Seen from below, this piece closes the body of a wooden turtle 95 mm long and carries its shell; 300 are needed a year. With the shell's rim as z 0 and the rear rod as x, y 0 (y rearward), it screws up under a frame whose flat face is at z −2.5, at x ±11.5, y −6 and x ±6.5, y 21, and a 9 mm square column round the rod hangs down to z −5.5; the shell rests at z 0 and is screwed from below at x ±29.5, y 0 and x 0, y 53. Rods 3.5 mm square pass at y 0 and y −28.5, the front one swinging, the rocker that carries the head, with its lugs on the frame, reaches down to z −4.5 between y −31 and −14 and up to 6 mm from the middle, the head's throat dips up to 3 mm below the rim over the plate's front end, and a hand may press the shell with 50 N at y 30.

It shows, so it is walnut to match a carved body, routed from above, turned over, carved and drilled.

The plate is 6 mm thick, from z −2.5 to −8.5, and its edge draws in by 6 mm toward the bottom so that it reads as a rounded belly. The hand load puts 50 × 30 / 53 = 28 N on the pad round the rear shell screw, 32 mm behind the last frame screws. That is 900 N mm, about 5 MPa in the wood. The grain must therefore run from head to tail: along it walnut bears about 100 MPa in bending, but across it splits at about 5 MPa.

Three pads rise 2.5 mm to the rim, so the shell stands on defined points and not along a carved edge. Their screw heads sit in 4 mm recesses, with 4 mm of wood above them.

A pocket down to z −6 clears the column by 0.5 mm and the rocker by 1.5 mm. A scoop of 18 mm radius, lowest at z −6.3, makes room for the throat. The slots are 5 mm wide, and the front one is 6.5 mm long for the swing.

The part in CadQuery (millimetres):

```python
"""Belly."""

import cadquery as cq

SLOT_R = 1.1  # the cutter's radius in square slots
ROD = 3.5
BELLY = [(0, -39), (9, -37), (16, -32), (22.5, -25), (29, -15.5), (34, -4), (34.5, 5), (29, 13), (21, 20), (17.5, 31), (13, 42), (7, 51.5), (0, 56.5)]
BELLY_LEVELS = [(-2.5, 0), (-4, 0.2), (-5.5, 1.3), (-7.1, 3.3), (-8.5, 6)]  # z, inset
BELLY_FLOOR, BELLY_POCKET = -6, [(0, -33), (6, -32), (9, -27), (9, -15), (7.6, -5), (7, 4), (0, 7.5)]  # round the rocker and the column
SHELL_SCREWS = [(29.5, 0), (-29.5, 0), (0, 53)]
SHELL_SEAT = -4
BELLY_PADS, BELLY_HOLE, BELLY_SPOT = (8, 8, 6), 2, 4
FRAME_SCREWS = [(x * side, y) for x, y in ((11.5, -6), (6.5, 21)) for side in (1, -1)]
THROAT_Y, THROAT_Z, THROAT_R = -27, -6.3, 18
NOD = (-17.5, -0.5)
ROCKER_ARM = 11
BELLY_SLOTS = [(0, ROD + 1.5, ROD + 1.5), (NOD[0] - ROCKER_ARM, ROD + 1.5, ROD + 3)]  # y, width, length


def ring(points):
    edge = cq.Edge.makeSpline([cq.Vector(*p) for p in points], periodic=True, parameters=list(range(len(points) + 1)))
    return cq.Wire.assembleEdges([edge])


def both_sides(half):
    """A closed outline from its left half, which starts and ends on the centre line."""
    return half + [(-x, y) for x, y in half[-2:0:-1]]


def inset(outline, by):
    """An anticlockwise outline drawn in."""
    ways = [(cq.Vector(*outline[(k + 1) % len(outline)]) - cq.Vector(*outline[k - 1])).normalized() for k in range(len(outline))]
    return [(x - by * w.y, y + by * w.x) for (x, y), w in zip(outline, ways)]


belly = cq.Workplane(obj=cq.Solid.makeLoft([ring([(x, y, z) for x, y in inset(both_sides(BELLY), by)]) for z, by in BELLY_LEVELS]))
pocket = ring([(x, y, BELLY_FLOOR) for x, y in both_sides(BELLY_POCKET)])
belly = belly.cut(cq.Workplane(obj=cq.Solid.extrudeLinear(pocket, [], cq.Vector(0, 0, -BELLY_FLOOR))))

for spot, pad in zip(SHELL_SCREWS, BELLY_PADS):  # the shell stands on three pads
    belly = belly.union(cq.Workplane("XY").center(*spot).circle(pad / 2).extrude(-3))
belly = belly.cut(
    cq.Workplane("XY", origin=(0, 0, SHELL_SEAT)).pushPoints(SHELL_SCREWS).circle(BELLY_SPOT / 2).extrude(-10)
)

# scoop under the throat
belly = belly.cut(
    cq.Workplane("XZ", origin=(0, THROAT_Y, 0)).center(0, THROAT_Z + THROAT_R).circle(THROAT_R).extrude(THROAT_R)
)

for y, wide, long in BELLY_SLOTS:
    belly = belly.cut(
        cq.Workplane("XY").center(0, y).rect(wide, long).extrude(-20).edges("|Z").fillet(SLOT_R)
    )
belly = belly.cut(
    cq.Workplane("XY").pushPoints(FRAME_SCREWS + SHELL_SCREWS).circle(BELLY_HOLE / 2).extrude(-20)
)

result = belly
```
